- Joins a servo motor to its gearbox and carries the shaft's fixed bearing. Datum: gearbox face, z = 0 on the shaft axis, plus toward the gearbox.
- Gearbox: 130 square face, pilot 110 h7 x 4, four M8 on a 145 circle at 45°.
- Housing, from z = -14 back: bore 115 H7, to be sealed by an O-ring of 2 mm cord. M6 threads at (35.5, 56.5) and every 90° from there.
- Bearing 52 x 15, from z = -23 to -8. A ring clamps it from behind with four M4 screws, entered from the front on a 63 circle at 45°. A circlip 33 across stands 1.2 ahead of it.
- Shaft seal 35 x 7, from z = -3 to 4.
- Loads: 616 N across at the bearing, 196 N along, 30 N m, and a 12 kg motor hanging behind.
- IP54; 3,000 a year.

The part needs accurate seats on one axis but little metal between them, and 3,000 a year pays for a die. I cast it in A380, then turn the seats and drill.

A web 4 mm thick joins hub and pilot, with eight ribs of 3.5 mm behind it. Pockets from the front leave floors of 4.5 mm in the plate. The M6 screws sink into notches 9.5 deep that open to the sides, so head and lock washer (7.6) stay below the gearbox face.

The bearing bore is 14.8 deep for a 15 mm bearing. The clamping ring therefore meets the bearing first and nips it by 0.2. A relief 44 across gives the circlip room to turn.

The rear spigot carries the O-ring in a groove whose floor lies 1.55 below the housing's bore, which squeezes the cord by about a fifth. Shallow spot faces round the M4 holes seat sealing rings, because these holes lead into the motor.

The model, in CadQuery:

```python
"""Front flange."""

import math
import cadquery as cq

STOCK = 0.5  # left on castings where they are machined
DRAFT = 1  # outer walls of castings
CORE_DRAFT = 2  # their pockets, ribs and bosses
CAST_R, FLOOR_R = 1.2, 0.8
LEAD_IN = 0.5
SPIGOT_PLAY = 0.03
CLEAR = {4: 4.5, 6: 6.6}
GLAND_W = 2.65
GLAND_DEPTH = 1.55
FLANGE_W, FLANGE_T, FLANGE_R = 130, 14, 20
PILOT_D, PILOT_H = 110, 4
MOUNT_PCD, MOUNT_D, MOUNT_SPOT_D, MOUNT_SPOT_DEPTH = 145, 9, 15, 0.5
NOTCH_W, NOTCH_DEPTH = 15, 9.5
FLANGE_WEB_Z, WEB_T = -2, 4
PILOT_WALL, SEAL_BOSS_D, HUB_D = 3.5, 43, 62
RIB_T, BOSS_D, POCKET_WALL, PIP_D = 3.5, 10, 2.5, 3.5
SPIGOT_H, SPIGOT_WALL, GLAND_AT = 6.5, 4.5, 2.2
TIE_AT = (35.5, 56.5)
STATOR_D = 115
FRONT_BEARING = (25, 52, 15)
FRONT_BEARING_X = -8
FRONT_SHOULDER_X = FRONT_BEARING_X - FRONT_BEARING[2]
SEAL_OD = 35
SEAL_W = 7
SEAL_STOP_D, SEAL_STOP_T, RELIEF_D = 30, 1.5, 44
RETAINER_PCD = 63
RETAINER_NIP = 0.2
SEAL_RING, SEAL_RING_SPOT_D = (8, 4.2, 1), 9  # DIN 7603 A under the retainer's screws: outside, bore, thickness


def polar(radius, angle):
    return radius * math.cos(math.radians(angle)), radius * math.sin(math.radians(angle))


def turned(point, angle):
    c, s = polar(1, angle)
    return point[0] * c - point[1] * s, point[0] * s + point[1] * c


def circle_of(diameter, count, start=0):
    return [polar(diameter / 2, start + 360 * k / count) for k in range(count)]


def lean(height, angle=CORE_DRAFT):
    return height * math.tan(math.radians(angle))


TIE_POINTS = [turned(TIE_AT, 90 * k) for k in range(4)]
MOUNT_POINTS = circle_of(MOUNT_PCD, 4, 45)
RETAINER_POINTS = circle_of(RETAINER_PCD, 4, 45)


def outline(points):
    """A sketch through the points; a third number rounds that corner."""
    corners = [p[:2] for p in points]
    sketch = cq.Sketch().polygon([*corners, corners[0]])
    for x, y, radius in (p for p in points if len(p) == 3):
        sketch = sketch.reset().vertices(cq.selectors.NearestToPointSelector((x, y, 0))).fillet(radius)
    return sketch.reset()


def turning(points):
    """A solid turned about the z axis from half its section, given as (radius, z)."""
    return cq.Workplane("XZ").placeSketch(outline(points)).revolve(360, (0, 0, 0), (0, 1, 0))


def pocket(plan, floor, depth):
    """A cored pocket that opens upward from its floor."""
    core = cq.Workplane("XY", origin=(0, 0, floor)).placeSketch(plan).extrude(depth, taper=-CORE_DRAFT)
    return core.edges("<Z").fillet(FLOOR_R)


def spigot(diameter, root, height, gland_at, way):
    """A turned spigot from its root to its end: O-ring groove and lead-in. way: along z, 1 or -1."""
    r = (diameter - SPIGOT_PLAY) / 2
    floor = diameter / 2 - GLAND_DEPTH
    steps = [(r, 0), (r, gland_at), (floor, gland_at), (floor, gland_at + GLAND_W), (r, gland_at + GLAND_W), (r, height - LEAD_IN), (r - LEAD_IN, height)]
    return [(radius, root + way * z) for radius, z in steps]


SEAL_STOP_Z = PILOT_H - SEAL_W - 0.3
FLANGE_HUB_Z = FRONT_SHOULDER_X + RETAINER_NIP
FLANGE_PARTING = -FLANGE_T - STOCK


def flange_pockets():
    """One quarter of the pockets that thin the plate from its mounting face."""
    edge, rib, notch = FLANGE_W / 2 - RIB_T, RIB_T / 2, NOTCH_W / 2 + POCKET_WALL
    plan = cq.Sketch()
    for (x0, x1), (y0, y1) in (((rib, TIE_AT[0] - notch), (0, edge)), ((TIE_AT[0] + rib, edge), (rib, TIE_AT[1] - notch))):
        plan = plan.push([((x0 + x1) / 2, (y0 + y1) / 2)]).rect(x1 - x0, y1 - y0).reset()
    plan = (
        plan.circle(PILOT_D / 2 + 2, mode="s")
        .push([MOUNT_POINTS[0]]).circle(MOUNT_D / 2 + RIB_T, mode="s").reset()
        .vertices().fillet(CAST_R).reset()
        .push([(TIE_AT[0] + notch + PIP_D / 2 + 1, edge - PIP_D / 2)]).circle(PIP_D / 2).reset()
    )
    return pocket(plan, -NOTCH_DEPTH, NOTCH_DEPTH + 1)


def flange_casting():
    """Square plate, sunk web, ribbed bearing hub and spigot ring, with stock on the turned faces."""
    top, back, end, hub_end = PILOT_H + STOCK, FLANGE_WEB_Z - WEB_T, FLANGE_PARTING - SPIGOT_H, FLANGE_HUB_Z - STOCK
    pilot, ring, hub = PILOT_D / 2, STATOR_D / 2, HUB_D / 2
    seat, relief, stop, seal = (d / 2 - STOCK for d in (FRONT_BEARING[1], RELIEF_D, SEAL_STOP_D, SEAL_OD))
    stop_back, shoulder = SEAL_STOP_Z - SEAL_STOP_T - STOCK, FRONT_BEARING_X - STOCK
    plate = (
        cq.Workplane("XY", origin=(0, 0, FLANGE_PARTING))
        .placeSketch(cq.Sketch().rect(FLANGE_W, FLANGE_W).vertices().fillet(FLANGE_R).reset())
        .extrude(FLANGE_T + 2 * STOCK, taper=DRAFT)
        .cut(cq.Workplane("XY").circle(pilot).extrude(2 * FLANGE_T, both=True))
    )
    core = turning([
        (seal + 0.1, top), (SEAL_BOSS_D / 2, top), (SEAL_BOSS_D / 2 + 0.5, FLANGE_WEB_Z, CAST_R),
        (pilot - PILOT_WALL - 0.5, FLANGE_WEB_Z, CAST_R), (pilot - PILOT_WALL, top), (pilot + STOCK, top), (pilot + STOCK + 0.2, STOCK),
        (ring + STOCK + 0.3, FLANGE_PARTING), (ring + STOCK, end), (ring - SPIGOT_WALL, end), (ring - SPIGOT_WALL - lean(back - end), back, CAST_R),
        (hub + lean(back - hub_end), back, CAST_R), (hub, hub_end), (seat + 0.2, hub_end), (seat - 0.3, shoulder, FLOOR_R),
        (relief, shoulder), (relief - 0.3, stop_back, FLOOR_R), (stop, stop_back), (stop - 0.3, SEAL_STOP_Z + STOCK), (seal - 0.3, SEAL_STOP_Z + STOCK, FLOOR_R),
    ])
    inside = cq.Plane(origin=(0, 0, back + 1), xDir=(1, 0, 0), normal=(0, 0, -1))
    ribs = (
        cq.Workplane(inside)
        .polarArray((hub + ring - SPIGOT_WALL) / 2, 0, 360, 8)
        .rect(ring - SPIGOT_WALL - hub + 4, RIB_T)
        .extrude(FLANGE_T + back + 3, taper=CORE_DRAFT)
    )
    bosses = cq.Workplane(inside).pushPoints(RETAINER_POINTS).circle(BOSS_D / 2).extrude(back + 1 - hub_end, taper=CORE_DRAFT)
    casting = plate.union(core).union(ribs).union(bosses)
    # the frame screws sink into notches that open to the sides
    notch = (
        cq.Workplane("XY", origin=(0, 0, -NOTCH_DEPTH))
        .pushPoints([(TIE_AT[0], TIE_AT[1] + NOTCH_W / 2)])
        .slot2D(2 * NOTCH_W, NOTCH_W, 90)
        .extrude(NOTCH_DEPTH + 1, taper=-CORE_DRAFT)
    )
    pockets = flange_pockets()
    for k in range(4):
        for tool in (notch, pockets):
            casting = casting.cut(tool.rotate((0, 0, 0), (0, 0, 1), 90 * k))
    return casting


FLANGE_SPIGOT = spigot(STATOR_D, -FLANGE_T, SPIGOT_H, GLAND_AT, -1)
FLANGE_PILOT = [(PILOT_D / 2, 0), (PILOT_D / 2, PILOT_H - LEAD_IN), (PILOT_D / 2 - LEAD_IN, PILOT_H)]
FLANGE_SEAL_BORE = [(SEAL_OD / 2 + 0.3, PILOT_H), (SEAL_OD / 2, PILOT_H - 1), (SEAL_OD / 2, SEAL_STOP_Z), (SEAL_STOP_D / 2, SEAL_STOP_Z)]
FLANGE_BEARING_BORE = [
    (FRONT_BEARING[1] / 2 + LEAD_IN, FLANGE_HUB_Z), (FRONT_BEARING[1] / 2, FLANGE_HUB_Z + LEAD_IN), (FRONT_BEARING[1] / 2, FRONT_BEARING_X),
    (RELIEF_D / 2, FRONT_BEARING_X), (RELIEF_D / 2, SEAL_STOP_Z - SEAL_STOP_T), (SEAL_STOP_D / 2, SEAL_STOP_Z - SEAL_STOP_T),
]

clear, between = FLANGE_W, (HUB_D + STATOR_D) / 4
kept = [(clear, -FLANGE_T), *FLANGE_SPIGOT, (between, FLANGE_SPIGOT[-1][1]), (between, FLANGE_HUB_Z), *FLANGE_BEARING_BORE, *FLANGE_SEAL_BORE[::-1], *FLANGE_PILOT[::-1], (clear, 0)]
flange = flange_casting().intersect(turning(kept))
for points, d in ((MOUNT_POINTS, MOUNT_D), (TIE_POINTS, CLEAR[6]), (RETAINER_POINTS, CLEAR[4])):
    flange = flange.cut(cq.Workplane("XY").pushPoints(points).circle(d / 2).extrude(clear, both=True))
for points, z, d, depth in (
    (MOUNT_POINTS, -FLANGE_T, MOUNT_SPOT_D, MOUNT_SPOT_DEPTH),
    (RETAINER_POINTS, FLANGE_WEB_Z, SEAL_RING_SPOT_D, SEAL_RING[2]),
):
    flange = flange.cut(cq.Workplane("XY", origin=(0, 0, z)).pushPoints(points).circle(d / 2).extrude(depth, both=True))

result = flange
```
